The tail of a drone's soft cover has to be fastened to the hard ear beneath it and come off again by hand, without tools. Two such fasteners go into each aircraft, 40,000 a year. Cover and ear are each 1.2 mm thick and lie flat together, and slope down 14° towards the tail. The fastener goes in from outside, square to the surface. Each has a 2.3 mm hole that runs upright, so it leans 14° to the fastener and is centred on its axis at half the wall's thickness. It holds one corner of a 10 g cover against air and shaking, outdoors between -20 and 60 °C.

Something that squeezes through a hole and springs back behind it, in frost as in heat, points to silicone. I press it in a mould that parts under the head; the barb is soft enough to strip out of its cavity.

The neck is 2 mm thick and 2.4 mm long, the exact stack of cover and ear, so the joint neither rattles nor gathers. Behind it the barb swells to 3.2 mm. It must shrink to 72% of its width to pass the 2.3 mm hole, and then overlaps the ear by 0.45 mm at the sides. The leaning hole comes out under the ear 0.15 mm nearer the tail (0.6 × tan 14°) and is 2.37 mm long there, so the overlap is 0.57 mm in front but only 0.26 mm towards the tail. Its tip narrows to 1.8 mm, so it finds the hole by itself.

Outside, a 6.9 mm flange spreads the hold on the soft cover. A small cone rises from it to 4.5 mm, for finger and thumb to pull.

CAD program (build123d, mm):

```python
"""Canopy pin. A rubber pin with a cone to pull it by; it buttons the canopy's tail to the ear beneath."""

from build123d import *

CANOPY_WALL = 1.2
PIN_NECK = 2
PIN_BARB = 3.2
PIN_TIP = 1.3
PIN_HEAD = [(3.45, 0), (3.45, 0.8), (2.6, 1.5), (1.7, 1.6), (1.6, 2.5), (0.4, 4.5)]
EAR_T = 1.2


def outline(plane, corners):
    with BuildSketch(plane) as sketch:
        with BuildLine():
            Polyline(*corners, close=True)
        make_face()
    return sketch.sketch


def barbed(grip):
    """The neck and barb of a push-in rubber part, down from z = 0."""
    return [(0, -grip - PIN_TIP), (PIN_NECK / 2 - 0.1, -grip - PIN_TIP), (PIN_BARB / 2, -grip - 0.4), (PIN_BARB / 2, -grip), (PIN_NECK / 2, -grip), (PIN_NECK / 2, 0)]


with BuildPart() as pin:
    revolve(outline(Plane.XZ, [*barbed(CANOPY_WALL + EAR_T), *PIN_HEAD, (0, PIN_HEAD[-1][1])]), Axis.Z)

result = pin.part
```
